The screw cap on a spray tank's filler must not leak when the drone tilts. This part seals between cap and neck.

- Datum: the neck's flat top, on its axis. The flat runs from 50 to 64 mm in diameter.
- With the cap tight, its floor is 1.7 mm above the datum.
- Inside the cap, the thread crests are 63.7 mm across. Between floor and thread there is a recess 68.2 mm across and 4 mm high. It starts 0.3 mm below the floor, which is 63.1 mm across, so a step runs round the floor, 1.4 mm above the datum when the cap is tight.
- The part must stay in the cap when the cap is off, without glue, and be replaceable by hand.
- It is in contact with water-based crop chemicals, at 0 to 40 °C, and sees only the pressure of the liquid's own depth.
- 600 a year.

The pressure is low and both faces are flat, but for the 0.3 mm step round the cap's floor, which the rubber takes up. So a flat ring is enough. I cut it from 2 mm EPDM sheet on a steel-rule die. EPDM suits water-based chemicals, though each product sprayed should be checked.

The outer diameter is 66 mm. That is 2.3 mm more than the thread crests, so the ring is pressed past them once and then stays behind them. It still has 1.1 mm of room all round in the recess.

The inner diameter is 58 mm. The ring therefore bears on the neck from 58 to 64 mm, a band 3 mm wide. The 1.7 mm gap squeezes it by 0.3 mm, or 15 %, and the step squeezes the outer 0.4 mm of the band by 0.6 mm, or 30 %, which a hand-tightened cap can manage.

The model, in CadQuery:

```python
"""Filler seal."""

import cadquery as cq

SEAL_T = 2
SEAL_D, SEAL_BORE = 66, 58

result = cq.Workplane("XY").circle(SEAL_D / 2).circle(SEAL_BORE / 2).extrude(SEAL_T)
```
